Six pivots in each exoskeleton's legs share one pin, which makes 120 a year.

The pin passes through a fork with two lugs, each 10 mm thick and 32 mm apart, with 12 mm holes. Between them swings a tongue with two bronze bushes of 12 mm bore. Each bush has a 1 mm flange against the lug and runs 11 mm into the tongue.

The worst case is a hip on its end stop while the wearer stands on one leg: the tongue then pushes on the pin with 10 kN. Otherwise the pivots swing slowly, through 40° at most, in dusty air and close to the wearer's sweat.

A fitter must be able to take a leg off with hand tools, and refit the same pin. It mustn't work its way out in use.

Bending decides the material. Each bush passes 5 kN, centred 11.6 mm from the middle of its lug. That is 58 Nm on a section modulus of 168 mm³, or about 345 MPa. 42CrMo4, bought quenched and tempered, carries this without a further heat treatment.

The pin is turned in one piece. Its shank is 11.96 mm in diameter, so it slides into the 12 mm holes by hand. An 18 mm head, 2 mm thick, stops it on one side. On the other, an E-clip sits in a 10 mm groove that starts 52.2 mm from the head, which leaves 0.2 mm of play over the 52 mm fork. The groove lies outside the lug, so it doesn't weaken the loaded length.

Beyond the groove the end has a 0.5 mm lead for entering the bushes. To remove the pin, the fitter takes off the clip and pushes it out toward the head. Zinc plating protects it from sweat.

The model, in FreeCAD:

```python
"""Wide pin."""

import FreeCAD as App
import Part
from FreeCAD import Vector

SLIP = 0.04
LEAD = 0.5
WIDE = {"pin": 12, "fork": 52}
END_PLAY = 0.2
PIN_HEAD, PIN_HEAD_T = {12: 18, 10: 22}, 2
E_CLIP = {12: (10, 20, 1.2), 10: (8, 16, 1)}  # DIN 6799 by shaft: groove, outside, thickness
EDGE = 1


def contour(profile):
    """The points in XZ of a turned profile, whose corners are (diameter, z) or (diameter, z, chamfer)."""
    points, out = [Vector(c[0] / 2, 0, c[1]) for c in profile], []
    for k, (corner, p) in enumerate(zip(profile, points)):
        near = (points[k - 1], points[(k + 1) % len(points)])
        out += [p + (q - p).normalize() * corner[2] for q in near] if len(corner) > 2 else [p]
    return out


def turned(profile):
    """The half section to revolve about z."""
    points = contour(profile)
    return Part.Face(Part.makePolygon(points + points[:1]))


def pin_profile(pivot):
    d, head, grip = pivot["pin"] - SLIP, PIN_HEAD[pivot["pin"]], -pivot["fork"] - END_PLAY
    groove, _, clip = E_CLIP[pivot["pin"]]
    far = grip - clip - 0.05
    return [(0, PIN_HEAD_T), (head, PIN_HEAD_T, EDGE), (head, 0), (d, 0), (d, grip), (groove, grip), (groove, far), (d, far), (d, grip - 3.5, LEAD), (0, grip - 3.5)]


profile = pin_profile(WIDE)

result = turned(profile).revolve(Vector(0, 0, 0), Vector(0, 0, 1), 360)
Part.show(result)
```
